Design the rod that carries a tube-steadying shoe, pushed forward by a spring once a second. Everything is measured back from the shoe's seat. The shoe's 2.5 mm floor is held by one countersunk M3 x 10 screw. The rod slides in an 11 mm hole from 9.5 to 15.7, and in the 11 mm bore of a tappet that begins at 35.7 and ends in a floor at 98. A spring of 10 mm outside diameter, 60.5 long when free and 10.2 N/mm, stands on that floor and must push the rod with about 128 N. A 3 x 14 mm pin crosses the rod at 43.7 and reaches 12 mm below the axis. The shoe adds 50 N sideways, 7.7 ahead of the seat. The front end meets blood and disinfectant. One goes into each of 300 machines a year.

The spring sets the length. For 128 N it must be squeezed by 12.5 mm, to 48, so the rod ends 98 - 48 = 50 mm behind the seat.

Stainless 303 machines easily and stands alcohol and other disinfectants without chlorine. Bleach can pit it, so any that reaches the front end must be wiped off with water. The rod is faced and tapped from bar, then centreless ground to 10.92 mm. That gives 0.08 mm of play in both bores, so the shoe hardly wobbles. Bending is small: 50 N acting 17 mm ahead of the front guide makes about 7 MPa.

The pin hole is reamed 0.02 mm under size right across the rod, for a press fit. The pin fills only the lower 7.5 mm of it, because its other end has to reach 12 mm below the axis.

The M3 thread is 9 mm deep for the 7.5 mm of screw that enters. Both ends are flat, one for the shoe and one for the spring.

CAD program (FreeCAD, mm):

```python
"""Plunger. From its front face back."""

from math import radians, tan

import FreeCAD as App
import Part
from FreeCAD import Vector

Y, Z = Vector(0, 1, 0), Vector(0, 0, 1)
PITCH = {2.5: 0.45, 3: 0.5, 4: 0.7, 5: 0.8}
LEAD = 0.3  # lead-in on shafts and bores
TIGHT = 0.02  # off the reamed hole of a pressed pin or bearing
PLUNGER_D = 11
PLUNGER_L = 50
SUPPORT_PIN_X = -7
SHOE_X = 36.7


def shaft(d, length, start=0, lead=LEAD):
    """A round along z, with its outer corners chamfered."""
    body = Part.makeCylinder(d / 2, length, Vector(0, 0, start))
    rims = [e for e in body.Edges if isinstance(e.Curve, Part.Circle)]
    return body.makeChamfer(lead, rims)


def hole(body, origin, way, d, depth, blind=False):
    """A hole from origin along way, with the drill's point if it is blind."""
    body = body.cut(Part.makeCylinder(d / 2, depth, origin, way))
    if blind:
        body = body.cut(Part.makeCone(d / 2, 0, d / 2 / tan(radians(59)), origin + way * depth, way))
    return body


def tapped(body, origin, way, size, depth):
    """A blind thread, drilled two pitches deeper."""
    body = hole(body, origin, way, size, depth)
    return hole(body, origin, way, size - PITCH[size], depth + 2 * PITCH[size], blind=True)


p = shaft(PLUNGER_D - 0.08, PLUNGER_L, start=-PLUNGER_L)
p = tapped(p, Vector(0, 0, 0), Z * -1, 3, 9)
p = hole(p, Vector(0, -PLUNGER_D / 2, SUPPORT_PIN_X - SHOE_X), Y, 3 - TIGHT, PLUNGER_D)

result = p
Part.show(result)
```
